A short air cylinder raises and lowers the jaw unit of a gripper by 50 mm. The rod joins the cylinder's piston to the carriage below it. Separate guides take the side loads.

Heights from the rod's lower end:
- The lower end sits 3 mm deep in a carriage slot 13.1 mm wide and 23 mm long. An M6 screw comes up from below and reaches 13 mm in. Nothing else can hold the rod while that screw is turned.
- The piston is 10 mm thick with an M14 x 1 thread through it, and its underside is at 65 mm.
- Between them the rod runs through a 16 mm rod seal and a 16.5 mm hole.
- Push up to 520 N, pull up to 390 N, in dusty air.
- Number a year: 60.

The loads are small: 390 N of pull on the M6 screw's 20 mm² is about 20 MPa. Seal life and assembly decide the rest.

The rod is turned from stainless 303, because its surface is exposed at every stroke and a rusty rod would cut the seal. It measures 15.95 mm and is 75 mm long with its thread.

At the top, a shoulder at 65 mm sets the piston square. The 2 mm relief lets the piston screw right down onto it. At the foot, two flats 13 mm apart and 3.5 mm long drop into the carriage's slot. They stop the rod from turning while the M6 screw is tightened, so no spanner has to reach it and the sealing surface stays unmarked. The foot's 0.4 mm chamfer is on its round only, and opens the seal's lip as the rod goes in. The flats have square lower edges and 0.1 mm of play, so they must be lined up with the slot by hand.

With the piston on, the rod can only enter its seal foot first. Flats that ended square would leave two sharp steps about 1.5 mm high, which can cut the lip. So a 45° slope leads from each flat up to the round, and the slopes and their edges are polished smooth. A 0.5 mm chamfer would leave 1 mm of each step, and a rod off centre in its 16.5 mm hole could still catch the lip on it. The slopes end 5 mm above the rod's lower end, which is 1 mm below the seal when the carriage is fully up.

The part in CadQuery (millimetres):

```python
"""Lift rod."""

import math
import cadquery as cq

RAIL_Z = 207
ROD_D = 16
ROD_THREAD = 14
ROD_FLATS = 13
KEY_DEPTH = 3
PISTON_L = 10
BUMPER_T = 1
LIFT_FLOOR = 9
CARRIAGE_Z = 145
CARRIAGE_T = 10
LIFT_ROD_L = RAIL_Z + LIFT_FLOOR + BUMPER_T - CARRIAGE_Z - CARRIAGE_T + KEY_DEPTH
PITCH = {6: 1}
DRILL_POINT = math.tan(math.radians(20))
LEAD_IN = 0.4


def tapped(d, screw):
    """A thread for a screw that goes in so far."""
    depth = screw + 1.5 * PITCH[d] + 0.1
    drill_r = (d - PITCH[d]) / 2
    drill_depth = depth + 1.5 * PITCH[d] + 0.2
    return turned([(0, 0), (d / 2, 0), (d / 2, depth), (drill_r, depth), (drill_r, drill_depth), (0, drill_depth + drill_r * DRILL_POINT)])


def turned(profile):
    """A body of revolution about z from (radius, height) points."""
    return cq.Workplane("XZ").polyline(profile).close().revolve(360, (0, 0, 0), (0, 1, 0))


def flats(body, across, z, amount):
    """Cuts two flats on the rod. A 45 degree slope, polished, leads from each up to the round and spares the seal's lip."""
    near, far, end = across / 2, ROD_D, z + amount
    for side in (-1, 1):
        points = [(side * y, height) for y, height in ((near, z), (far, z), (far, end + far - near), (near, end))]
        body = body.cut(cq.Workplane("YZ").polyline(points).close().extrude(ROD_D, both=True))
    return body


RELIEF_W, ROD_FIT = 2, 0.05  # width of the thread relief; how far the rod is under its nominal 16 mm
ROD_R, THREAD_R, THREAD_RELIEF_R, ROD_FLATS_L = (ROD_D - ROD_FIT) / 2, ROD_THREAD / 2, 6.2, KEY_DEPTH + 0.5


def piston_end(length):
    """The upper end of the rod: shoulder, relief and the M14 x 1 thread for the piston."""
    top = length + PISTON_L
    return [(ROD_R, length - 0.3), (ROD_R - 0.3, length), (THREAD_RELIEF_R, length), (THREAD_RELIEF_R, length + RELIEF_W), (THREAD_R, length + RELIEF_W), (THREAD_R, top - 0.7), (THREAD_R - 0.7, top)]


ROD_FOOT = [(ROD_R - LEAD_IN, 0), (ROD_R, LEAD_IN)]
ROD_END_HOLE = tapped(6, 13)

blank = turned([(0, 0), *ROD_FOOT, *piston_end(LIFT_ROD_L), (0, LIFT_ROD_L + PISTON_L)])
rod = flats(blank, ROD_FLATS, 0, ROD_FLATS_L).cut(ROD_END_HOLE)

result = rod
```
